Please design the hub on which a suspension arm swings, through about 14° in all, on a fixed pin. All positions are from its mid-plane. Two steel plates, 6 mm thick with Ø62.2 bores, lie against it with their inner faces at ±21. Each has four Ø5.5 holes on Ø78, at 45°. Two flanged bronze bushes, 25 × 32 × 20 with a 39 × 3.5 flange, run on the pin, and their outer faces must stand at ±24. On one side a round Ø64 cover closes the end at +27, with four Ø4.5 holes on Ø53, the first at 15°. On the other side the pin's Ø38 shoulder reaches in to -24.1; outside the hub it keeps that size for 50 mm. Turning on the spot tilts the hub on its pin with up to 300 N m. Mud and water are normal. The lot is 40 a year.

The hub is a spool, the same at both ends but for the cover's threads, so it is turned from 6061-T6 bar in two grips. Steel would weigh three times as much and the load does not ask for it. The bush centres lie 28 mm apart, so 300 N m puts 10.7 kN on each, or 21 MPa over 25 × 20 mm. Sintered bronze bears that in a slow, rare movement.

The body is Ø90 and 42 mm long between the plates. Ø62 spigots, 6 mm long, fill the plates' bores and carry the shear, so the M5 screws, in threads 14 mm deep, only clamp. The bore is 31.95 mm for a 0.05 mm press fit. Ø41 recesses, 6.5 mm deep, sink the flanges until their faces stand at ±24. Four M4 threads on one end take the cover.

At the other end a gap of 1.5 mm all round the pin's shoulder would let mud and water in to the bush. A rubber V-ring for shafts of 38 to 43 mm, supplied with each hub, closes it. It goes on the shoulder before the hub does, with its back 10 mm from the shoulder's end; that leaves it its fitted width of 7 mm, with its lip on the hub's flat end face at -27. The lip needs a flat that starts at Ø41 or less and reaches Ø53; the face runs from Ø41 to Ø61. It is turned to Ra 2.5 µm and kept free of paint.

CAD program (CadQuery, mm):

```python
"""Pivot hub."""

import cadquery as cq

LEAD = 0.5  # lead-in chamfer of bores and spigots
BUSH_TIGHT = 0.05
PLATE_U = 21
PLATE_T = 6
PIVOT_R = 46
PIVOT_SPIGOT = 62
PIVOT_PCD = 78
PIVOT_CAP_PCD = 53
BUSH = (32, 39, 3.5, 20)

PLATE_OUT = PLATE_U + PLATE_T
BUSH_U = PLATE_OUT - 3

bore, collar, collar_t, _ = BUSH
recess = PLATE_OUT - (BUSH_U - collar_t)

# a V-ring on the pin seals against the end face at -z: turned to Ra 2.5, no paint
spigots = cq.Workplane("XY").cylinder(2 * PLATE_OUT, PIVOT_SPIGOT / 2).edges("%CIRCLE").chamfer(LEAD)
hub = (
    cq.Workplane("XY")
    .cylinder(2 * PLATE_U, PIVOT_R - 1)
    .edges("%CIRCLE")
    .chamfer(LEAD)
    .union(spigots)
)

hub = (
    hub.faces(">Z")
    .workplane()
    .cboreHole(bore - BUSH_TIGHT, collar + 2, recess)
    .faces("<Z")
    .workplane()
    .hole(collar + 2, recess)
    .edges(cq.selectors.RadiusNthSelector(0))
    .chamfer(LEAD)
)

for end in (">Z", "<Z"):
    hub = hub.faces(end).workplane(offset=-PLATE_T).polarArray(PIVOT_PCD / 2, 45, 360, 4).hole(5, 14)
hub = hub.faces(">Z").workplane().polarArray(PIVOT_CAP_PCD / 2, 15, 360, 4).hole(4, 12)

result = hub
```
